In a robot's forearm roll joint, 1,000 a year, this piece joins a gear's output to the forearm, under 21.7 N m of torque and about 9 N m of bending. From the output's face, in mm: the output is 60 across, with eight M3 threads on a 54 circle from 22.5° and a 3 mm dowel at radius 27, 0°; a greased 25 mm hub turning at 5,000 rpm ends at 8 and needs a 25 × 32 × 4 lip seal; the fixed housing's 80.5 bore ends at 16.5; the forearm's 45 H7 recess, 1.5 deep, has its floor at 19, with four 4.5 holes at radius 17 (56°, 124°, 236°, 304°) and a 3 mm dowel at radius 18.5, 208°. An 18 × 1 pipe for cables starts here and runs back through the hub. From the forearm's 18 mm cable hole, a rubber bush of 13 mm bore reaches back to 14 with its 15.5 mm nose.

Everything is round about one axis, so the piece is turned, then drilled, tapped and reamed. 7075-T6 gives strong threads at low weight.

At the back, a ring 3 mm deep centres on the 60 mm output. The M3 heads sink to a floor 6 mm thick; 12 mm screws then reach 6 mm into the gear. At the front, a 44.98 mm pilot enters the forearm, and its end face carries the load. The shoulder behind it stands 0.3 mm clear, so the two faces cannot fight.

Four M4 threads, 9 mm deep, hold the forearm. Each takes 21.7 / (4 × 0.017) = 319 N of torque load, which clamping friction carries.

The lip seal sits from 1.5 to 5.5 mm, on the hub, and keeps grease away from the cables. The pipe is bonded in an 18.02 mm seat against a lip. The lip's 15.6 mm throat is narrower than the pipe's 16 mm bore, but its own back edge is square. The bush's nose passes through the throat into the pipe and keeps the cables off both edges; the throat's rounded mouth leads it in. A 79.5 mm rim closes the housing's bore with 0.5 mm to spare.

CAD program (CadQuery, mm):

```python
"""Roll shaft. Its axis is z, toward the forearm; the output's face lies at z = 70.5."""

import math
import cadquery as cq

PITCH = {2: 0.4, 2.5: 0.45, 3: 0.5, 4: 0.7, 5: 0.8, 6: 1, 8: 1.25}
CLEAR = {2: 2.4, 2.5: 2.9, 3: 3.4, 4: 4.5, 5: 5.5, 6: 6.6, 8: 9}
HEAD = {2: 3.8, 2.5: 4.5, 3: 5.5, 4: 7, 5: 8.5, 6: 10, 8: 13}
LEAD_IN = 0.5
SLIDING = 0.02  # play of the pilot in the forearm's recess, and of the pipe in its seat
PIN = 3  # the dowels that clock the gear's output and the forearm


def polar(radius, angle):
    return radius * math.cos(math.radians(angle)), radius * math.sin(math.radians(angle))


GEAR_D, GEAR_LENGTH, GEAR_RECESS, GEAR_OUT = 80, 26.5, 42.6, 60
OUT_BOLTS_D = 54
OUT_PIN = (27, 0)
HOLLOW_HUB = 25
HOLLOW_END = 34.5
OUT_PILOT = 3

ROLL_FACE = 87
ROLL_GAP = 1
BULKHEAD = 39
ROLL_BORE = GEAR_D + 0.5
SPOOL_BOLTS = [polar(17, angle) for angle in (56, 124, 236, 304)]
SPOOL_PILOT = 45
SPOOL_PIN = polar(18.5, 208)

J4_GEAR_Z = BULKHEAD + 5
J4_OUT = J4_GEAR_Z + GEAR_LENGTH
HUB_SEAL_D, HUB_SEAL_WIDTH, HUB_SEAL_Z = 32, 4, J4_OUT + 1.5
SPOOL_FOOT, SPOOL_TOP, SPOOL_SEAT, SPOOL_R = J4_OUT - OUT_PILOT, ROLL_FACE + ROLL_GAP + 1.5, J4_OUT + 6, GEAR_OUT / 2 + 2.5
HUB_ROOM = J4_GEAR_Z + HOLLOW_END + 1
PIPE_D = 18
PIPE_END = SPOOL_TOP - 1.5
THROAT = 15.6
THROAT_FILLET = 0.6


def turned(profile):
    """A solid of revolution about z through (radius, z)."""
    return cq.Workplane("XZ").polyline(profile).close().revolve(360, (0, 0, 0), (0, 1, 0)).val()


def reamed(d, depth):
    r = d / 2
    return turned([(0, 0), (r, 0), (r, -depth), (0, -depth - r * math.tan(math.radians(20)))])


def tapped(d, depth):
    """The thread, and its core hole, which runs on by two pitches."""
    r, core, past = d / 2, (d - PITCH[d]) / 2, 2 * PITCH[d]
    return turned([(0, 0), (r, 0), (r, -depth), (core, -depth), (core, -depth - past),
                   (0, -depth - past - core * math.tan(math.radians(20)))])


def placed(tool, plane, spots):
    return cq.Workplane(plane).pushPoints(spots).eachpoint(lambda loc: tool.moved(loc), True)


flange_r, flange_top = ROLL_BORE / 2 - 0.5, SPOOL_TOP - 1.8
pilot_r = (SPOOL_PILOT - SLIDING) / 2
pipe_r = (PIPE_D + SLIDING) / 2
hub_r = HOLLOW_HUB / 2 + 1
seal_r = HUB_SEAL_D / 2
throat_r = THROAT / 2
bend = THROAT_FILLET * (1 - math.sqrt(0.5))

piece = (
    cq.Workplane("XZ")
    .moveTo(GEAR_RECESS / 2, J4_OUT)
    # seat on the gear's output
    .lineTo(GEAR_OUT / 2, J4_OUT)
    .lineTo(GEAR_OUT / 2, SPOOL_FOOT + LEAD_IN)
    .lineTo(GEAR_OUT / 2 + LEAD_IN, SPOOL_FOOT)
    .lineTo(SPOOL_R - 0.5, SPOOL_FOOT)
    .lineTo(SPOOL_R, SPOOL_FOOT + 0.5)
    # flange
    .lineTo(SPOOL_R, ROLL_FACE - 3)
    .lineTo(flange_r - 0.5, ROLL_FACE - 3)
    .lineTo(flange_r, ROLL_FACE - 3 + 0.5)
    .lineTo(flange_r, flange_top - 0.3)
    .lineTo(flange_r - 0.3, flange_top)
    # pilot of the forearm
    .lineTo(pilot_r, flange_top)
    .lineTo(pilot_r, SPOOL_TOP - 0.3)
    .lineTo(pilot_r - 0.3, SPOOL_TOP)
    # throat
    .lineTo(throat_r + THROAT_FILLET, SPOOL_TOP)
    .threePointArc((throat_r + bend, SPOOL_TOP - bend), (throat_r, SPOOL_TOP - THROAT_FILLET))
    .lineTo(throat_r, PIPE_END)
    # seat of the pipe
    .lineTo(pipe_r, PIPE_END)
    .lineTo(pipe_r, HUB_ROOM + 0.3)
    .lineTo(pipe_r + 0.3, HUB_ROOM)
    # room for the hub and its seal
    .lineTo(hub_r, HUB_ROOM)
    .lineTo(hub_r, HUB_SEAL_Z + HUB_SEAL_WIDTH)
    .lineTo(seal_r, HUB_SEAL_Z + HUB_SEAL_WIDTH)
    .lineTo(seal_r, HUB_SEAL_Z + LEAD_IN)
    .lineTo(seal_r + LEAD_IN, HUB_SEAL_Z)
    .lineTo(GEAR_RECESS / 2, HUB_SEAL_Z)
    .close()
    .revolve(360, (0, 0, 0), (0, 1, 0))
)

# output screws
piece = (
    piece.faces(">Z").workplane(origin=(0, 0, 0))
    .polarArray(OUT_BOLTS_D / 2, 22.5, 360, 8)
    .cboreHole(CLEAR[3], HEAD[3] + 0.7, SPOOL_TOP - SPOOL_SEAT)
)

top = cq.Plane((0, 0, SPOOL_TOP), (1, 0, 0), (0, 0, 1))
output_face = cq.Plane((0, 0, J4_OUT), (1, 0, 0), (0, 0, -1))

piece = piece.cut(placed(tapped(4, 9), top, SPOOL_BOLTS))  # forearm screws
piece = piece.cut(placed(reamed(PIN, 5), top, [SPOOL_PIN]))  # dowel of the forearm
piece = piece.cut(placed(reamed(PIN, 6), output_face, [OUT_PIN]))  # dowel of the output

result = piece
```
